In a robot vacuum, this part closes the fan's scroll from above and is the floor of the duct that brings it air. Sizes in mm from the fan's axis; heights from the scroll's rim.

- Scroll, inside its 1.6 wall: radius 34 about (−4, 0) for y above 0, radius 28 about (2, 0) below. An outlet channel runs towards −y, widens to x −47 to −9 and ends there, 131.3 from the robot's centre, (−28, 39).
- Impeller: 47 across, eye 21, blades and ring 1.0 under the rim; its hub, 4.7 across at the top, 0.4 under it.
- Air, 1.2 l/s, rises through a chimney at (50, 39), bore 30.3, top at height 0.
- A sponge gasket, 5 wide, is stuck on top, 16.5 to 21.5 from the line joining fan and chimney.
- 2.6 screws into posts at (32, 16.5), (−40, 16.5), (−46.5, −26.5), (−7, −32.5), through housing ears 11 across.
- Duct roof: height 8.2. Sleeves from the top cover, 8.8 across with a bore of 6.2, come down round the four screws to height 1.8; they pass a load on the robot's top through this part to the posts.
- 200,000 a year.

One flat plate can do both jobs, so I make it 1.6 mm thick, in ABS, injection moulded with its parting at the top face. Nothing stands on its upper side, where the gasket needs an even surface.

Its outline is the scroll with its wall, three round ears over the housing's, and a long lobe from fan to chimney, which also covers the fourth ear, at (32, 16.5). The lobe reaches 22.5 mm from the joining line, which leaves 1 mm outside the gasket.

At the chimney a short collar, 30 mm across and 2 mm deep, plugs into the 30.3 mm bore. It locates the plate and covers the joint. Its own bore is 27.4 mm.

The inlet over the impeller is 26 mm across, wider than the eye. Six swept bars and a small ring cross it. About 4 cm2 stay open, so the air passes at 3 m/s and loses little. The underside is flat there, which keeps the full 1.0 mm over the impeller's blades and ring. Its higher hub runs under the small ring's 7 mm hole. Four holes of 2.9 mm pass the screws.

CAD program (FreeCAD, mm):

```python
"""Fan cover, drawn in the robot's frame: origin in the middle of its sole, y forward, z up.
The fan's axis is at (28, -39), the scroll's rim at z = 43.8."""

import FreeCAD as App
import Part
from FreeCAD import Vector
from math import cos, radians, sin, sqrt, tan


def polar(radius, angle, centre):
    return centre + Vector(radius * cos(radians(angle)), radius * sin(radians(angle)), 0)


THIN = 1.6
SKIN = 1.8
FINE_DRAFT = 0.5
SCREW_HOLE_D = 2.9
CASE_R = 135
MOP_DEPTH = 2.2
DECK_Z = MOP_DEPTH + SKIN
REAR_Y = -65.5
PORT, PORT_D = (78, 0), 30
MOTOR_L = 25
FAN = (28, -39)
FAN_Z = DECK_Z + 3.6 + MOTOR_L  # the motor's face, under the scroll's floor
SCROLL_TOP = FAN_Z + 11.2
FAN_COVER_TOP = SCROLL_TOP + THIN
SCROLL_ARCS = ((2, 28), (-4, 34))  # centre's offset along x and radius: rear half, front half
CUTWATER_ANGLE, EXHAUST_W, EXHAUST_R = 228, 40, 131.3
CUTWATER_R = 2
FAN_POSTS = [(60, -22.5), (-12, -22.5), (-18.5, REAR_Y), (21, -71.5)]
FAN_EAR_D, DUCT_R, INLET_R, GRILLE_BARS, GRILLE_RING_R = 11, 19, 13, 6, 5


def disc(d, spot=(0, 0)):
    """A round plate as thick as the cover."""
    return Part.makeCylinder(d / 2, THIN, Vector(spot[0], spot[1], SCROLL_TOP))


def plate(curves):
    """The outline extruded to the cover's thickness."""
    wire = Part.Wire([curve.toShape() for curve in curves])
    return Part.Face(wire).extrude(Vector(0, 0, THIN))


def duct_outline(radius):
    """The air duct from the chimney to the fan's inlet."""
    fan, port = Vector(*FAN, SCROLL_TOP), Vector(*PORT, SCROLL_TOP)
    along = (port - fan).normalize() * radius
    side = Vector(-along.y, along.x, 0)
    return [
        Part.LineSegment(fan - side, port - side),
        Part.Arc(port - side, port + along, port + side),
        Part.LineSegment(port + side, fan + side),
        Part.Arc(fan + side, fan - along, fan - side),
    ]


def scroll_outline(grow):
    """The scroll's room and its exhaust channel, which runs out past the rim."""
    (rear_x, rear_r), (front_x, front_r) = SCROLL_ARCS
    rear = Vector(FAN[0] + rear_x, FAN[1], SCROLL_TOP)
    front = Vector(FAN[0] + front_x, FAN[1], SCROLL_TOP)
    left = Vector(-EXHAUST_W / 2, -CASE_R - 5, SCROLL_TOP)
    right = Vector(EXHAUST_W / 2, -CASE_R - 5, SCROLL_TOP)

    # Rounded cutwater between the channel's right wall and the rear arc
    tip = polar(rear_r, CUTWATER_ANGLE, rear)
    up = (tip - right).normalize()
    out = Vector(up.y, -up.x, 0)
    start = tip + out * CUTWATER_R - rear
    slide = -start.dot(up) - sqrt(start.dot(up) ** 2 - start.dot(start) + (rear_r + CUTWATER_R) ** 2)
    centre = rear + start + up * slide
    inward = (rear - centre).normalize()
    r = CUTWATER_R - grow
    wall_end = centre - out * r
    arc_start = centre + inward * r
    middle = centre + (inward - out).normalize() * r

    join = polar(rear_r + grow, 0, rear)
    front_end = polar(front_r + grow, 174, front)
    down = (left - polar(front_r, 174, front)).normalize()
    left = left + Vector(down.y, -down.x, 0) * grow
    right = right + out * grow
    return [
        Part.Arc(arc_start, polar(rear_r + grow, 300, rear), join),
        Part.Arc(join, polar(front_r + grow, 90, front), front_end),
        Part.LineSegment(front_end, left),
        Part.LineSegment(left, right),
        Part.LineSegment(right, wall_end),
        Part.Arc(wall_end, middle, arc_start),
    ]


def bar_outline(points, width):
    """A round-ended slot along the arc through three points, which runs counterclockwise."""
    centre = Part.Circle(*points).Center
    sides = [(p - centre).normalize() * (width / 2) for p in points]
    outer = [p + s for p, s in zip(points, sides)]
    inner = [p - s for p, s in zip(points, sides)]
    first, last = [Vector(-s.y, s.x, 0) for s in (sides[0], sides[2])]
    return [
        Part.Arc(*outer),
        Part.Arc(outer[2], points[2] + last, inner[2]),
        Part.Arc(inner[2], inner[1], inner[0]),
        Part.Arc(inner[0], points[0] - first, outer[0]),
    ]


cover = plate(scroll_outline(THIN)).common(disc(2 * EXHAUST_R))
cover = cover.multiFuse([disc(FAN_EAR_D, post) for post in FAN_POSTS] + [plate(duct_outline(DUCT_R + 3.5))])
cover = cover.removeSplitter()

port_base = Vector(*PORT, SCROLL_TOP - 2)
cover = cover.fuse(Part.makeCone(PORT_D / 2 - 2 * tan(radians(3)), PORT_D / 2, 2, port_base)).removeSplitter()
bore_r, bore_h = (PORT_D - 2.6) / 2, FAN_COVER_TOP - SCROLL_TOP + 2
cover = cover.cut(Part.makeCone(bore_r, bore_r - bore_h * tan(radians(FINE_DRAFT)), bore_h, port_base))
for post in FAN_POSTS:
    cover = cover.cut(disc(SCREW_HOLE_D, post))

# Inlet grille of swept bars round a small ring
fan = Vector(*FAN, SCROLL_TOP)
grille = disc(2 * INLET_R, FAN).cut(disc(2 * GRILLE_RING_R, FAN))
for k in range(GRILLE_BARS):
    bar = [polar(r, 360 * k / GRILLE_BARS + turn, fan) for r, turn in ((GRILLE_RING_R - 0.5, 0), (9, 27), (INLET_R + 1, 42))]
    grille = grille.cut(plate(bar_outline(bar, 1.4)))
cover = cover.cut(grille)
cover = cover.cut(disc(2 * (GRILLE_RING_R - 1.5), FAN))

result = cover.removeSplitter()
Part.show(result)
```
